When fitters remove the round collar from the foot of a gantry robot's ram, it must go back at the same angle, and this part sets that angle. The ram's flat front face is 70 mm ahead of its axis, with a 10 mm wide slot up it from 37 mm out on either side of centre, and has an M6 thread on the centre line, 12.7 mm above the collar; the collar's top has two M6 threads 79.5 mm ahead of the axis, 50 mm apart, and its rim leaves 38 mm in front of the ram's face at 38 mm either side of centre. Four M8 screws clamp the collar to the ram's foot. An off-centre 20 kg load can twist the joint with 8 N·m, and 180 are needed a year.

The ram's clamping screws hold the 8 N·m by friction, so this block is for location. A plain rectangle does that. It is sawn from S235 flat bar, with three counterbored holes.

Its back is 76 mm wide and lies flat on the ram's face, where the 74 mm between the slots bear. Two M6 screws fix it to the collar and stay there when the collar comes off, so the flat finds the same angle again. The third screw draws it against the ram.

The bar is 19.05 mm deep, which leaves 4 mm of steel each side of the 11 mm counterbores. It is 25.4 mm high, so the ram's thread falls at mid-height, and all heads are sunk out of the way.

CAD program (OpenSCAD, mm):

```openscad
// Key block. z = 0 lies on the collar's top, -y is the front, and the origin is 79.5 mm ahead of the ram's axis.

$fn = 96;

PLATE = 19.05;
CLEAR = 6.6;  // M6
COUNTERBORE = [11, 6.5];  // M6: diameter, depth
KEY_BLOCK = [76, PLATE, 25.4];
KEY_BLOCK_SCREWS = 50;
eps = 0.01;

// A hole down from z = 0, open at both ends.
module counterbored(depth) {
    translate([0, 0, -depth - eps])
        cylinder(d = CLEAR, h = depth + 2 * eps);
    translate([0, 0, -COUNTERBORE[1]])
        cylinder(d = COUNTERBORE[0], h = COUNTERBORE[1] + eps);
}

// clocks the collar on the ram
module block() {
    difference() {
        translate([-KEY_BLOCK[0] / 2, -KEY_BLOCK[1] / 2, 0])
            cube(KEY_BLOCK);
        for (side = [-1, 1])
            translate([side * KEY_BLOCK_SCREWS / 2, 0, KEY_BLOCK[2]])
                counterbored(KEY_BLOCK[2]);
        translate([0, -KEY_BLOCK[1] / 2, KEY_BLOCK[2] / 2])
            rotate([90, 0, 0])
                counterbored(KEY_BLOCK[1]);
    }
}

block();
```
